A 26 mm cable bundle enters a robot's base from the connector box and then turns up through the middle. It twists as the robot turns, so its lower end has to be held still. Take the box's front wall, seen from inside the box, as datum. It has two M6 threads, one 21 mm above the other. The bundle must be held 130 mm beyond that face, towards the robot's axis, 64 mm to the right of the threads and 15 mm above the lower one. The way there is an opening that begins 11 mm to the right of the threads; where it is lowest, it reaches from 31 mm below the lower thread to 33 mm above it. It is gripped by a bought cushioned clip with one M6 lug, whose screw lies 22 mm below the bundle's centre. Allow for a 100 N pull. The piece must go in and out through a 200 by 108 mm window with the bundle attached. We build 1,000 robots a year.

The bundle sits deep inside and the threads sit on a wall near the window, so an L-shaped bracket joins them. It is laser-cut from 6 mm mild steel, 48 mm wide, with one bend of 9 mm inside radius. The short leg lies on the wall with two clearance holes. The long leg reaches 140 mm in, 10 mm past the clip's centre. It passes the opening with 2 mm to spare above and 14 mm below.

A 100 N pull at 130 mm gives 13,000 / (48 × 6² / 6) = 45 MPa at the bend and moves the clip by up to about 0.8 mm, half of it from the short leg. The 6 mm thickness also takes the clip's M6 thread directly, so nobody has to hold a nut inside the base. Legs of 146 and 60 mm pass the window.

The part in OpenSCAD (millimetres):

```openscad
/*
Harness stay.

The box's front wall lies on x = 0, with the robot's axis towards -x. As fitted, y points up, from 7 mm above the lower thread,
and z points sideways, from the clip's seat towards the threads.
*/

$fn = 96;
eps = 0.01;

BRACKET_T = 6;
TRUNK_CLIP = 26;
CLIP_WALL = 3;
CLIP_SCREW = 6;  // thread's major diameter
STAY_REACH = 130;
STAY_WIDTH = 48;
STAY_HEIGHT = 60;
STAY_CLEARANCE = 6.6;
STAY_SCREWS = [[-7, 48], [14, 48]];  // y, z

function clip_screw_at(d) = d / 2 + CLIP_WALL + 6;

BEND_RADIUS = 1.5;  // inside, in thicknesses

STAY_END = -STAY_REACH - 10;
STAY_CLIP = [-STAY_REACH, 8];

function arc(centre, r, from, to, steps = 24) =
    [for (i = [0:steps]) let (a = from + (to - from) * i / steps) centre + r * [cos(a), sin(a)]];

// A strip across y, bent up from the seat to the box's wall.
module bent(t, width) {
    inside = BEND_RADIUS * t;
    centre = [-inside, t + inside];
    rotate([90, 0, 0])
        linear_extrude(width, center = true)
            polygon(concat(
                [[STAY_END, 0]],
                arc(centre, inside + t, -90, 0),
                [[t, STAY_HEIGHT], [0, STAY_HEIGHT]],
                arc(centre, inside, 0, -90),
                [[STAY_END, t]]
            ));
}

module clip_hole(seat, d) {
    translate([seat.x, seat.y - clip_screw_at(d), -eps])
        cylinder(d = CLIP_SCREW, h = BRACKET_T + 2 * eps);
}

module harness_stay_blank() {
    difference() {
        bent(BRACKET_T, STAY_WIDTH);
        for (at = STAY_SCREWS)
            translate([-eps, at[0], at[1]])
                rotate([0, 90, 0])
                    cylinder(d = STAY_CLEARANCE, h = BRACKET_T + 2 * eps);
    }
}

difference() {
    harness_stay_blank();
    clip_hole(STAY_CLIP, TRUNK_CLIP);
}
```
